The head is the turning part of a rotary gripper, and its own air cylinder. Datum: the shoulder that rests on the upper bearing; up is positive.

Two bearings of 15 mm bore sit at 0 to −4 and −20.2 to −24.2. Between them three O-rings in 17.3 grooves, at −5.7, −11.45 and −17.4, need 10 % squeeze on a 1.5 cord. Air at up to 0.7 MPa arrives between them, at −8.6 to close and −14.35 to open.

Inside, a 10 mm piston strokes 3.15 and is stopped by a floor at −17.95. An 11 mm rod cover sits at −2.9 to 3.2 under a circlip, sealed by a 10.8 × 1.2 O-ring at 1.6. Two levers, 3 thick, pivot on 3 × 16 pins at y ±7.5, height 8.8. A guide rail, 15.9 wide, lies at 12.4, held by four M1.6 screws at x ±5.9, y ±10.5 and by two M3 set screws from the left at y ±7.5, height 14.9. A stop lever is screwed to the tail at −25.4 with three M3 on a 10 circle; a 2 mm dowel on the same circle, midway between two of them, sets its angle to the scale. The angle must be readable to 5 degrees. 1,500 a year.

Bearings, seals, piston and cover all share one axis, so the head is turned from 6061 bar. Hard anodising gives the piston and the O-rings a surface that wears slowly.

The outside has two 15 mm journals with a 14.6 land between them. The land leaves 1.35 in the grooves for the 1.5 cord, and a chamfer at the tail leads the rings over the lower journal. It starts at 14.4, while the rings stand at 17.3 − 2 × 1.5 = 14.3 in their grooves, so a sharp edge there could nick them. A 0.2 radius on that edge starts at 14.17, inside the rings, and lifts them onto the chamfer. The wall round the 10 mm bore is 2.3. Two 1 mm holes, at −7.9 and −15.2, feed either side of the piston, and its seal crosses neither.

On top, a 16 mm channel locates the rail, and a 3.1 slot below it lets both levers swing. Pivot pins enter from the left and are closed by M4 set screws. A 2.5 hole on the far side lets them be knocked out. The 31 mm rim is engraved with a tick every 5 degrees and a long one every 45.

The part in CadQuery (millimetres):

```python
"""Head."""

import math
import cadquery as cq

PITCH = {1.6: 0.35, 2.5: 0.45, 3: 0.5, 4: 0.7, 5: 0.8}
RUN_OUT = 2  # pitches of drilled hole beyond a blind thread
MOUTH, SMALL_MOUTH = 0.25, 0.1  # countersink at a thread's mouth; where the walls are thin
REAM_SHORT = 0.5  # a reamer stops so far before the end of its hole
EDGE = 0.3  # edge break and lead-in
BOSS_EDGE = 0.5
TAIL_M = 3
TAIL_PCD = 10
TAIL_THREAD = 5.6
TAIL_RUN_OUT = 1.6
TAIL_EDGE_R = 0.2  # starts inside the O-rings and lifts them onto the tail's chamfer
CLOCK_PIN = (2, 5)
CLOCK_ANGLE = 60
CLOCK_IN_TAIL = 3.1
HEAD_D, HEAD_Z0, HEAD_Z1, HEAD_EDGE, SHOULDER_D = 31, 0.7, 17.8, 0.5, 17
JOURNAL_D, LAND_D, LAND_Z0, LAND_Z1, TAIL_Z, RAMP = 15, 14.6, -19.5, -4.2, -25.4, 0.6  # journals 15 js5, a push fit
BORE_D, BORE_FLOOR, POCKET_D, POCKET_FLOOR = 10, -17.95, 4.5, -23.5
COVER_D = 11
COVER_Z = -2.9
COVER_H = 6.1
COVER_GROOVE_D = 12.9
COVER_GROOVE_W = 1.6
COVER_GROOVE_Z = 1.6
CLIP_D = 11.4
CLIP_GROOVE_W = 1.1
FEED_D, FEED_Z = 1, (-15.2, -7.9)  # air holes below and above the piston
LEVER_SLOT_W, LEVER_SLOT_L, LEVER_SLOT_Z = 3.1, 26, 5.2
PIVOT_Y, PIVOT_Z, PIVOT_PIN, PIVOT_END, KNOCK_D = 7.5, 8.8, (3, 16), 8.4, 2.5
PIVOT_SCREW, PIVOT_THREAD_X = (4, 4), -7
LOCK_SCREW, LOCK_Z, SPOT_D, SPOT_X = (3, 3), 14.9, 4, -11.8
TICK_STEP, TICK_LONG_STEP, TICK_Z, TICK_L, TICK_LONG, TICK_W = 5, 45, 1.7, 2.9, 4.3, 0.25
TICK_GROUP, TICK_ANGLE = 60, 60
RAIL_Z = 12.4
RAIL_W = 16
RAIL_M = 1.6
RAIL_X = 5.9
RAIL_Y = 10.5
RAIL_THREAD = 4.6
SIDES = (-1, 1)
RAIL_HOLES = [(i * RAIL_X, j * RAIL_Y) for i in SIDES for j in SIDES]
TAIL_HOLES = [(TAIL_PCD / 2 * math.cos(math.radians(a)), TAIL_PCD / 2 * math.sin(math.radians(a))) for a in (0, 120, 240)]
CLOCK_HOLE = (TAIL_PCD / 2 * math.cos(math.radians(CLOCK_ANGLE)), TAIL_PCD / 2 * math.sin(math.radians(CLOCK_ANGLE)))


def tapped(body, points, m, depth, run_out=RUN_OUT, lead=MOUTH):
    """A thread at its major diameter, over the rest of its core hole."""
    body = body.pushPoints(points).hole(m - PITCH[m], depth + run_out * PITCH[m]).pushPoints(points)
    if lead:
        return body.cskHole(m, m + 2 * lead, 90, depth)
    return body.hole(m, depth)


def ring_cut(body, d, z, width):
    plane = cq.Workplane("XY", origin=(0, 0, z - width / 2))
    return body.copyWorkplane(plane).circle(d / 2).cutBlind(width)


def head_profile():
    """The outside as (diameter, z), from the tail up."""
    return [(JOURNAL_D - 2 * EDGE, TAIL_Z), (JOURNAL_D, TAIL_Z + BOSS_EDGE), (JOURNAL_D, LAND_Z0 - RAMP), (LAND_D, LAND_Z0),
            (LAND_D, LAND_Z1), (JOURNAL_D, LAND_Z1 + RAMP), (JOURNAL_D, 0), (SHOULDER_D, 0), (SHOULDER_D + 2 * HEAD_Z0, HEAD_Z0),
            (HEAD_D - 2 * HEAD_EDGE, HEAD_Z0), (HEAD_D, HEAD_Z0 + HEAD_EDGE), (HEAD_D, HEAD_Z1 - HEAD_EDGE), (HEAD_D - 2 * HEAD_EDGE, HEAD_Z1)]


def bore_profile():
    """Cover seat and cylinder bore as (diameter, z), from the top down, each with its lead-in."""
    return [(COVER_D + 2 * EDGE, HEAD_Z1), (COVER_D + 2 * EDGE, RAIL_Z), (COVER_D, RAIL_Z - RAMP), (COVER_D, COVER_Z),
            (BORE_D + 2 * EDGE, COVER_Z), (BORE_D, COVER_Z - RAMP), (BORE_D, BORE_FLOOR)]


TICK_SPREAD = math.tan(math.radians(TICK_ANGLE / 2))


def ticks(index):
    """The group of the scale at that angle, turned to face +x: (x, y) of each tick's root, and its length. All are equally wide."""
    group = []
    for angle in range(-TICK_GROUP // 2, TICK_GROUP // 2, TICK_STEP):
        cos, sin = math.cos(math.radians(angle)), math.sin(math.radians(angle))
        x = HEAD_D / 2 * cos - TICK_W / 2 * cos / TICK_SPREAD
        y = HEAD_D / 2 * sin + TICK_W / 2 * sin * TICK_SPREAD
        group.append((x, y, TICK_L if (index + angle) % TICK_LONG_STEP else TICK_LONG))
    return group


dial = []
for index in range(0, 360, TICK_GROUP):
    for x, y, length in ticks(index):
        tick = (
            cq.Workplane("XY", origin=(0, 0, TICK_Z))
            .transformed(rotate=(0, 0, index))
            .polyline([(x, y), (x + 1, y - TICK_SPREAD), (x + 1, y + TICK_SPREAD)])
            .close()
            .extrude(length)
        )
        dial.append(tick.val())

section = [(0, TAIL_Z), *head_profile(), *bore_profile(), (POCKET_D, BORE_FLOOR), (POCKET_D, POCKET_FLOOR), (0, POCKET_FLOOR)]
head = (
    cq.Workplane("XZ")
    .polyline([(d / 2, z) for d, z in section])
    .close()
    .revolve(360, (0, 0, 0), (0, 1, 0))
    .faces("<Z")
    .edges()
    .fillet(TAIL_EDGE_R)
)
head = ring_cut(head, COVER_GROOVE_D, COVER_GROOVE_Z, COVER_GROOVE_W)
head = ring_cut(head, CLIP_D, COVER_Z + COVER_H + CLIP_GROOVE_W / 2, CLIP_GROOVE_W)
head = (
    head.copyWorkplane(cq.Workplane("YZ", origin=(LAND_D / 2 + 1, 0, 0)))
    .pushPoints([(0, z) for z in FEED_Z])
    .hole(FEED_D, LAND_D / 2)
)
head = tapped(
    head.copyWorkplane(cq.Workplane("YX", origin=(0, 0, TAIL_Z))),
    [(y, x) for x, y in TAIL_HOLES],
    TAIL_M,
    TAIL_THREAD,
    run_out=TAIL_RUN_OUT,
    lead=SMALL_MOUTH,
)
head = (
    head.copyWorkplane(cq.Workplane("YX", origin=(*CLOCK_HOLE, TAIL_Z)))
    .pushPoints([(0, 0)])
    .hole(CLOCK_PIN[0], CLOCK_IN_TAIL + REAM_SHORT)
)
# seat of the rail, and the slot for the levers under it
head = (
    head.copyWorkplane(cq.Workplane("XY", origin=(0, 0, RAIL_Z)))
    .rect(RAIL_W, 2 * HEAD_D)
    .cutBlind(HEAD_Z1)
    .copyWorkplane(cq.Workplane("XY", origin=(0, 0, LEVER_SLOT_Z)))
    .slot2D(LEVER_SLOT_L, LEVER_SLOT_W, 90)
    .cutBlind(HEAD_Z1)
)
head = tapped(
    head.copyWorkplane(cq.Workplane("XY", origin=(0, 0, RAIL_Z))),
    RAIL_HOLES,
    RAIL_M,
    RAIL_THREAD,
    lead=SMALL_MOUTH,
)
# from the left: pivot pins with their set screws, and the rail's set screws
pivots = [(PIVOT_Z, side * PIVOT_Y) for side in SIDES]
locks = [(LOCK_Z, side * PIVOT_Y) for side in SIDES]
head = (
    head.copyWorkplane(cq.Workplane("ZY", origin=(-HEAD_D / 2, 0, 0)))
    .pushPoints(pivots)
    .hole(KNOCK_D, HEAD_D)
    .pushPoints(pivots)
    .hole(PIVOT_PIN[0], HEAD_D / 2 + PIVOT_END)
)
head = tapped(head, pivots, PIVOT_SCREW[0], HEAD_D / 2 + PIVOT_THREAD_X, lead=0)
head = (
    head.pushPoints(locks)
    .hole(LOCK_SCREW[0], HEAD_D / 2)
    .pushPoints(locks)
    .hole(SPOT_D, HEAD_D / 2 + SPOT_X)
)
head = head.cut(cq.Compound.makeCompound(dial))

result = head
```
